Design the contact that a robot lowers onto nothing: it simply drives over a floor dock, and a sprung shoe slides onto it. There are two side by side, 50 between centres, carrying 40 A at 28.8 V.

Measure down from the flat mounting face, which rests on an insulating plate. The shoe's top stands at 10 when free and must be pressed to 15. It is 15 wide and 20 long, and arrives lengthwise from either end. The robot parks within 10 sideways and 25 lengthwise. The opening round the pair is 100 wide and 110 long.

Two M6 screws come from above through the mounting face, on the centreline, 44 apart, with up to 10 of thread; current leaves through bushes round them. The contact face must stay unbroken. Floors are mopped, and docking happens many times a day. Make 120 a year.

Copper carries the current and its heat with ease, and a solid bar needs no tooling. I saw 40 × 15 bar to 100 long and mill the ends.

Forty wide covers the shoe: half its width plus the parking error is 17.5, against 20. It also leaves 10 between the two plates and 5 to the opening's sides.

Each end has a 30 degree ramp, 7 high. It starts 8 below the mounting face, above the free shoe at 10, so the shoe always meets a slope. The ramps take 12 each and leave 76 of flat face. The shoe needs 20 + 2 × 25 = 70.

The M6 threads are blind, 10 deep, in holes drilled to 12. That leaves 3 of copper, or 1.5 under the drill's point, so the face stays whole. Nickel plating keeps it from tarnishing in the wet.

CAD program (CadQuery, mm):

```python
"""Charge plate, drawn upside down: the mounting face lies on z = 0, and the brief's depths run up along Z."""

import math
import cadquery as cq

SIDES = (1, -1)
CHARGE_PLATE = (40, 100, 15)
CHARGE_SCREWS = 44
CHARGE_RAMP_H, CHARGE_RAMP_ANGLE, CHARGE_THREAD, CHARGE_DRILL = 7, 30, 10, 12


def tan(degrees):
    return math.tan(math.radians(degrees))


width, length, height = CHARGE_PLATE
half, ramp = length / 2, CHARGE_RAMP_H / tan(CHARGE_RAMP_ANGLE)
screws = [(0, s * CHARGE_SCREWS / 2) for s in SIDES]

plate = (  # the contact face on top, a ramp at each end
    cq.Workplane("YZ")
    .polyline([(-half, 0), (half, 0), (half, height - CHARGE_RAMP_H), (half - ramp, height), (ramp - half, height), (-half, height - CHARGE_RAMP_H)])
    .close()
    .extrude(width / 2, both=True)
    .cut(cq.Workplane("XY").pushPoints(screws).circle(6 / 2).extrude(CHARGE_THREAD))  # M6
    .cut(cq.Workplane("XY").pushPoints(screws).circle(5 / 2).extrude(CHARGE_DRILL))
)

result = plate
```
